This shaft drives the two chains of a disc conveyor. All positions are measured from the conveyor's centre line. Pillow block bearings of 20 mm bore stand 295 mm to each side, and their inner rings end at 317 mm. Two sprockets of 20 mm bore, each held by a set screw, run at 80 mm to each side, with a pitch diameter of 57.9 mm. At the rear, a worm gearmotor's hollow shaft of 20 mm bore, with a keyway for a 6 x 6 x 50 mm parallel key, reaches from 329 to 419 mm. It gives 26 Nm, or 45 Nm at its peak, at 70 rpm. At the front a lane stands 360 mm out; at the rear there is free space. One goes into each of 15 machines a year.

Every bore is 20 mm, so a plain ground bar fits them all without a shoulder, and sprockets can be set anywhere along it. I saw it from C45 and mill only the keyway.

It reaches 320 mm to the front, 3 mm past the bearing's ring, and 425 mm to the rear, 6 mm past the hollow shaft. The keyway is 50 mm long, 6 mm wide and 3.5 mm deep, centred at 380 mm, so the key lies wholly inside the hub.

At 26 Nm the chains pull 26 / 0.029 = 900 N. Each bearing takes half, 215 mm from its sprocket, which gives 97 Nm and 97,000 / 785 mm³ = 123 MPa, which is moderate for C45 in rotating bending. The 45 Nm peak gives 213 MPa, still below its yield point. The keyway lies outside the bearings, away from this moment.

CAD program (FreeCAD, mm):

```python
"""Drive shaft."""

import FreeCAD as App
import Part
from FreeCAD import Vector

PROFILE = 40
CLEAR_WIDTH = 470
BEAM_FACE = CLEAR_WIDTH / 2 + PROFILE
SHAFT_D = 20
SHAFT_REACH = 320
DRIVE_REACH = 425


def key_at(y, z, height):
    """The outline of a DIN 6885 key, 6 x 6 x 50."""
    r = 6 / 2
    end = 50 / 2
    low, high = y - end + r, y + end - r
    outline = Part.Wire([
        Part.LineSegment(Vector(r, low, z), Vector(r, high, z)).toShape(),
        Part.Arc(Vector(r, high, z), Vector(0, y + end, z), Vector(-r, high, z)).toShape(),
        Part.LineSegment(Vector(-r, high, z), Vector(-r, low, z)).toShape(),
        Part.Arc(Vector(-r, low, z), Vector(0, y - end, z), Vector(r, low, z)).toShape(),
    ])
    return Part.Face(outline).extrude(Vector(0, 0, height))


KEY_Y, KEY_Z = BEAM_FACE + 105, SHAFT_D / 2 - 3.5

shaft = Part.makeCylinder(SHAFT_D / 2, SHAFT_REACH + DRIVE_REACH, Vector(0, -SHAFT_REACH, 0), Vector(0, 1, 0))

result = shaft.cut(key_at(KEY_Y, KEY_Z, 6))
Part.show(result)
```
